- Body of a centrifuge rotor that carries 18 tube sleeves at 14,000 rpm.
- Datum: rotor axis and the upper face of the shell's floor, mm.
- Sleeves: body 12.4, flange 14.6 with a 118° cone beneath, 40.7 long. Mouths at radius 46.2, 7.8 above the datum, bottoms pointing outward and down at 45°.
- Each full sleeve pulls outward with about 770 N.
- Hub below the floor: flange 60 across, spigot 17.96, three 5 mm rivets at radius 22; hub face 3 below the datum.
- Cover above: inside radius 63, its edge reaching down to 7 above the datum.
- The rotor lifts out through a throat of 82.3 radius, by hand.
- Stress at most a third of yield. Balanced, washed, autoclaved at 121 °C.
- 4,000 a year.

At 14,000 rpm a bare aluminium ring of 78 mm radius already carries 2,700 x (1,466 x 0.078)² = 35 MPa, and the sleeves add to it. I choose 6061-T6, with a third of yield at 92 MPa, and forge it for sound metal in the rim. Turning, drilling and reaming follow.

The floor is 3 mm thick. The rim is solid down to the floor's underside, so each sleeve lies in a 12.5 mm bore about 20 mm long on its loaded outer side. A 15 mm countersink takes the flange and the load along the sleeve. About 1 mm of land stays between neighbouring seats.

Beyond the rim, a sloping skirt 2.3 mm thick follows the outer side of the sleeves to 78 mm radius. That leaves 4.3 mm to the throat. The rim's upper part is 62 mm in radius, 1 mm inside the cover, and its top edge is well rounded for the hand.

The model, in FreeCAD:

```python
"""Rotor shell."""

import math
import FreeCAD as App
import Part
from FreeCAD import Vector


def polar(radius, degrees):
    return radius * math.cos(math.radians(degrees)), radius * math.sin(math.radians(degrees))


SHELL_T = 3
SHELL_HOLE = 18
FLOOR_R = 39
RIM_R = 62
RIM_ROUND = 5.5
SKIRT_END = 78
PLACES, TUBE_ANGLE, MOUTH_R = 18, 45, 46.5
RIVETS = [polar(22, a) for a in (100, 220, 340)]
RIVET_D = 5


def in_rotor(place):
    """Where a sleeve's axis meets the rim's inner cone, 0.5 under the sleeve's mouth, with Z pointing out of the sleeve."""
    turn = App.Placement(Vector(), App.Rotation(Vector(0, 0, 1), place * 360 / PLACES))
    mouth = App.Placement(Vector(MOUTH_R, 0, MOUTH_R - FLOOR_R), App.Rotation(Vector(0, 1, 0), -TUBE_ANGLE))
    return turn * mouth


def rounded(corners):
    """A round body from the corners of its half section, as (radius, z, rounding)."""
    points = [Vector(r, 0, z) for r, z, size in corners]
    edges = []
    ends = []
    arcs = []
    for i, (r, z, size) in enumerate(corners):
        corner = points[i]
        if size:
            back = (points[i - 1] - corner).normalize()
            ahead = (points[(i + 1) % len(points)] - corner).normalize()
            half = back.getAngle(ahead) / 2
            start = corner + back * (size / math.tan(half))
            end = corner + ahead * (size / math.tan(half))
            middle = corner + (back + ahead).normalize() * (size / math.sin(half) - size)
            ends.append((start, end))
            arcs.append(Part.Arc(start, middle, end).toShape())
        else:
            ends.append((corner, corner))
            arcs.append(None)
    for i, arc in enumerate(arcs):
        edges.append(Part.LineSegment(ends[i - 1][1], ends[i][0]).toShape())
        if arc:
            edges.append(arc)
    section = Part.Face(Part.Wire(edges))
    return section.revolve(Vector(0, 0, 0), Vector(0, 0, 1), 360)


SLEEVE_HOLE, BORE_L, SEAT_D, SEAT_DEPTH, SEAT_SLOPE = 12.5, 30, 15, 0.1, 31  # the flange lies in a 118 degree countersink
SKIRT_TOP, SKIRT_UNDER, SKIRT_FOOT = 66.5, 63.3, -14  # the radii at which the skirt's two cones cut the floor's plane, and its lowest z
SHELL = [(SHELL_HOLE / 2, 0, 0), (FLOOR_R, 0, 4), (RIM_R, RIM_R - FLOOR_R, RIM_ROUND), (RIM_R, SKIRT_TOP - RIM_R, 4), (SKIRT_END, SKIRT_TOP - SKIRT_END, 0),
         (SKIRT_END, SKIRT_FOOT, 0), (SKIRT_UNDER - SKIRT_FOOT, SKIRT_FOOT, 0), (SKIRT_UNDER + SHELL_T, -SHELL_T, 3), (SHELL_HOLE / 2, -SHELL_T, 0)]

part = rounded(SHELL)

seat_end = -(SEAT_D - SLEEVE_HOLE) / 2 * math.tan(math.radians(SEAT_SLOPE))
bore = rounded([(0, BORE_L, 0), (SEAT_D / 2, BORE_L, 0), (SEAT_D / 2, 0, 0),
                (SLEEVE_HOLE / 2, seat_end, 0), (SLEEVE_HOLE / 2, -BORE_L, 0), (0, -BORE_L, 0)])
for k in range(PLACES):
    seat = in_rotor(k) * App.Placement(Vector(0, 0, -SEAT_DEPTH), App.Rotation())
    part = part.cut(bore.transformed(seat.toMatrix()))

for x, y in RIVETS:
    part = part.cut(Part.makeCylinder(RIVET_D / 2 + 0.05, 2 * SHELL_T, Vector(x, y, -1.5 * SHELL_T)))

result = part
Part.show(result)
```
